A folding table needs a sliding bolt under each seam, to stop the next panel swinging down when the table is lifted or knocked. The seam tries to open with up to 20 N·m. The bolt runs against the panel's underside in a guide channel 50.6 mm wide, 5.2 mm high and 64 mm long, centred 37 mm from the seam. A sprung pip in the guide, 6 mm across and 41.5 mm from the seam, should click home at both ends of the stroke.

Fingers work it from below. Drawn back, it must stay within 155 mm of the seam on its own side, and may stand up to 10 mm past the seam at depths down to 25 mm. Folded panels leave 30 mm of height. It gets wet. We make 60,000 a year.

Reach is what resists 20 N·m. With a 70 mm stroke the flat lies 63 mm under the next panel, so the force there is about 315 N. At the guide's end, 68 mm back, a 5 × 50 mm strip sees 315 × 68 / 208 = 103 MPa, which 5052-H32 aluminium bears.

Both ends are bent down to 18 mm below the panel. They are the finger grips, and they meet the guide to stop the stroke each way, so the slide is captive without another part. The inside radius is 7.5 mm, one and a half thicknesses, to avoid cracking.

Two 6 mm holes, 70 mm apart, take the pip, and also pilot the strip in the progressive die. The grips' corners are rounded to 3 mm for fingers. Anodising follows tumbling.

CAD program (CadQuery, mm):

```python
"""Lock slide, drawn pushed home under the next panel.

The origin is the guide's centre, on the panel's underside. X points to the seam, 37 mm away, and Z points up.
"""

from math import sqrt
import cadquery as cq

SHEET_R = 3
SLIDE_T, SLIDE_W, SLIDE_TRAVEL, SLIDE_GRIP, SLIDE_R = 5, 50, 70, 18, 7.5
GUIDE_L = 64
GUIDE_PLAY = 0.2
FINGER_W = 9
PIP_D = 6
PIP_X = -FINGER_W / 2
SLIDE_END = GUIDE_L / 2 + SLIDE_R + SLIDE_T / 2 - sqrt(SLIDE_R**2 - (SLIDE_R - GUIDE_PLAY) ** 2)
SLIDE_L = 2 * SLIDE_END + SLIDE_TRAVEL + SLIDE_T

inside = (
    cq.Workplane("XY", origin=(SLIDE_TRAVEL / 2, 0, -SLIDE_GRIP))
    .box(SLIDE_L - 2 * SLIDE_T, SLIDE_W, SLIDE_GRIP - SLIDE_T, centered=(True, True, False))
    .edges("|Y and >Z")
    .fillet(SLIDE_R)
)

result = (
    cq.Workplane("XY", origin=(SLIDE_TRAVEL / 2, 0, -SLIDE_GRIP))
    .box(SLIDE_L, SLIDE_W, SLIDE_GRIP, centered=(True, True, False))
    .edges("|Y and >Z")
    .fillet(SLIDE_R + SLIDE_T)
    .cut(inside)
    .edges("|X")
    .edges("<Z")
    .fillet(SHEET_R)
    .faces(">Z")
    .workplane(origin=(0, 0, 0))
    .pushPoints([(PIP_X, 0), (PIP_X + SLIDE_TRAVEL, 0)])
    .hole(PIP_D)
)
```
